Six battery packs stand in a tray under a robot's chassis plate and must not rattle or hop as it drives over door sills. We need something between the packs and the plate.

Each pack is 112 mm long (x), 62 mm wide (y), and weighs 1.4 kg. They stand in a row along y at 62.2 mm pitch, centred on the datum, with their tops 3 mm below the plate. Each has a 20 mm round socket on top at x = 30, and its plug and leads go up through a 26 mm hole in the plate there. These must stay free.

The tray is lifted into place from below with the packs already in it. Indoor use, six robots a year.

A 3 mm gap over six packs of slightly different height calls for something soft, so this is a strip of foam, laser-cut from sheet.

It is 4 mm thick, and lifting the tray squeezes it by 1 mm, a quarter of its thickness. That keeps a light pressure on every pack, provided that the foam is soft: order one that takes about 10 kPa to squeeze by a quarter. Over 62 x 62 mm of a pack's top that is 38 N, nearly three times the pack's weight of 14 N. A stiff foam of 40 kPa would push the tray down with some 900 N in all.

One strip serves all six: 367 mm long, it reaches to within 3 mm of the outer packs' far sides. Across the packs it runs from x = -52 to x = 10. The plug holes begin at x = 17, so 7 mm stays free beside the leads, and the strip needs no cut-outs. It is glued to the plate's underside before the tray is lifted, so that it can't shift towards them.

The part in build123d (millimetres):

```python
"""Battery pad, drawn unsqueezed. z is the height above the floor that the robot stands on; the plate's underside is at LOWER_Z."""

from build123d import *

LOWER_Z = 208
BATTERY = (112, 62, 127)
BATTERIES = 6
BATTERY_PITCH = 62.2
TRAY_Z = 76
TRAY_T = 2


def block(x, y, z, mode=Mode.ADD):
    """A box between pairs of coordinates."""
    with Locations((min(x), min(y), min(z))):
        Box(abs(x[1] - x[0]), abs(y[1] - y[0]), abs(z[1] - z[0]), align=Align.MIN, mode=mode)


BATTERY_Y = [(k - (BATTERIES - 1) / 2) * BATTERY_PITCH for k in range(BATTERIES)]
TRAY_FLOOR = TRAY_Z + TRAY_T

with BuildPart() as pad:
    block((-BATTERY[0] / 2 + 4, 10), (BATTERY_Y[0] - 28, BATTERY_Y[-1] + 28), (TRAY_FLOOR + BATTERY[2] - 1, LOWER_Z))

result = pad.part
```
